Background: the left eyepiece of a microscope ends in an open threaded ring with the eye lens just inside. Spectacles and brows touch this end many times a day. A rim has to finish it.

Requirements, with heights from the end face of the ring:

- Thread in the ring: M29 × 0.75, 6 mm deep. The ring is 35.5 mm across outside, and the rim should not stand out beyond it.
- The eye lens has its flat outer face 5.5 mm below the end face. The rim must not press on it.
- At least 20 mm stays clear for the light.
- Spectacles must be kept off the glass, but the eye has to come within 18 mm of the lens.
- The left eyepiece should be told from the black right one at a glance.
- It must stand skin, sweat and 70% ethanol, and unscrew by hand for cleaning.
- 3,000 a year.

Bare brass answers two requirements at once. It shows at a glance beside a black eyepiece, and it has no coating for spectacles and ethanol to wear off. It will tarnish where skin touches it, which I accept. The rim is turned from brass tube.

The threaded end is 5 mm long and stops on a 32 mm shoulder against the ring's face. Its tip then stays 0.5 mm off the lens, however hard it is screwed in. A groove 1.3 mm wide behind the thread lets the shoulder seat fully.

Above the ring the rim stands 3 mm high. The lens therefore lies 8.5 mm below its edge: deep enough to keep spectacles off, with 9.5 mm left before the eye's limit of 18 mm. That is enough for a bare eye only. Spectacles are about 2 mm thick and sit about 12 mm before the eye, so a wearer's eye stops at 8.5 + 14 = 22.5 mm, 4.5 mm too far for the present lenses, and loses the edge of the picture. A still lower rim can't cure this, as the ring's own face already gives 5.5 + 14 = 19.5 mm. So I have asked the eyepieces' designer for lenses that let the eye stay 23 mm away, with their outer face still 5.5 mm below the ring's, and for a black rim as low as this one. High-eyepoint eyepieces give 20 to 25 mm. A rim 7 mm high would be easier to grip, but would stop a wearer's eye at 26.5 mm, too far even for those. With the present lenses wearers must take their spectacles off and focus with the ring, which corrects 5 dioptres each way but no astigmatism.

The bore is 23 mm at the lens and opens to 26.1 mm toward the eye. Outside, the rim steps from 32 to 34 mm, still inside the ring's 35.5 mm, and the step, 1 mm above the ring, gives the fingernails an edge to lift it by. The 34 mm band is only 2 mm high, so it has a fine straight knurl for turning. That is enough for a rim tightened by hand, as a thread takes less torque to loosen than to tighten.

The part in FreeCAD (millimetres):

```python
"""Brass eye rim. z = 0 is its threaded tip and z points to the eye; the end face of the ring lies at z = 5."""

import FreeCAD as App
import Part
from FreeCAD import Vector

RIM_THREAD = (29, 0.75)  # d, pitch
ease = 0.3

# Outside and inside as (r, z), upward, with the edges broken
outside = [
    (RIM_THREAD[0] / 2 - ease, 0), (RIM_THREAD[0] / 2, ease),
    (RIM_THREAD[0] / 2, 3.7), (27.9 / 2, 3.7), (27.9 / 2, 5),  # groove
    (32 / 2 - ease, 5), (32 / 2, 5 + ease), (32 / 2, 6),
    (34 / 2 - ease, 6), (34 / 2, 6 + ease),  # band with a fine straight knurl, not modelled
    (34 / 2, 8 - ease), (34 / 2 - ease, 8),
]
inside = [
    (23 / 2 + ease, 0), (23 / 2, ease),
    (23 / 2, 5.5 - ease), (23 / 2 + ease, 5.5),
    (26.1 / 2, 5.5), (26.1 / 2, 8 - ease), (26.1 / 2 + ease, 8),
]

points = [Vector(r, 0, z) for r, z in outside + inside[::-1]]
profile = Part.Face(Part.makePolygon(points + points[:1]))
result = profile.revolve(Vector(0, 0, 0), Vector(0, 0, 1), 360)
Part.show(result)
```
